Under the floor of a small tracked vehicle, a member runs across the hull and joins two opposite suspension pins. Datum: the pins' common axis, level and square to the hull.

- The hull's side skirts are 3 mm steel, with inner faces 464 mm apart.
- Each pin has a 30 mm collar welded to the skirt's outer face. Its 19.8 mm spigot ends inside the skirt's thickness.
- Each pin brings up to 2.2 kN upward, 71 mm outside the skirt's inner face, on both sides at once. The member must take this moment; the skirts alone can't.
- Room: the floor's underside is 13 mm above the axis. Nothing may hang lower than 24 mm below it.
- It works in water and mud, and is painted with the hull.
- 400 a year.

The moment is 2,200 x 71 = 156 N m at each end, and it runs unchanged through the whole length. Only 13 mm is free above the axis, so the section has to be low and wide. Rolled box section of 40 x 25 x 2.5 mm in S355 sees about 74 MPa, and 80 across the vent hole. A 25 mm round tube of the same wall would see about 170, and the collar's 30 mm weld would miss it altogether. On the box, that weld crosses the top and bottom walls and leads the moment straight into them.

The tube is sawn square to 464 mm and butts between the skirts. The pins end inside the skirts, so the raw bore needs no machining. The tube's top lies 0.5 mm under the floor, where no torch reaches and no bead has room, so each end is welded along the bottom and both sides only. The upward load presses the top wall against the skirt and pulls on the bottom weld with at most 156,200 / 22.5 = 6.9 kN: 116 MPa in 30 mm of weld with a 2 mm throat. A 4 mm hole in the middle of the underside lets the hot air out, and later drains what seeps in at the top.

CAD program (CadQuery, mm):

```python
"""Cross tube. Butts between the skirts, with its flats behind the collars of two pivot pins; nothing enters its raw bore."""

import cadquery as cq

HULL_W = 470
SIDE_T = 3
VENT_D = 4
CROSS_TUBE = dict(w=40, h=25, wall=2.5, r=5)  # EN 10219
TUB_W = HULL_W - 2 * SIDE_T


def vented_box(length, vent_z, w, h, wall, r):
    """Box section along z, which is the pins' axis, with y up. The hole in its underside vents and drains it."""
    bore = (
        cq.Workplane("XY")
        .box(w - 2 * wall, h - 2 * wall, length)
        .edges("|Z")
        .fillet(r - wall)
    )
    vent = cq.Workplane("XZ").center(0, vent_z).circle(VENT_D / 2).extrude(h)
    return (
        cq.Workplane("XY")
        .box(w, h, length)
        .edges("|Z")
        .fillet(r)
        .cut(bore)
        .cut(vent)
    )


result = vented_box(TUB_W, 0, **CROSS_TUBE)
```
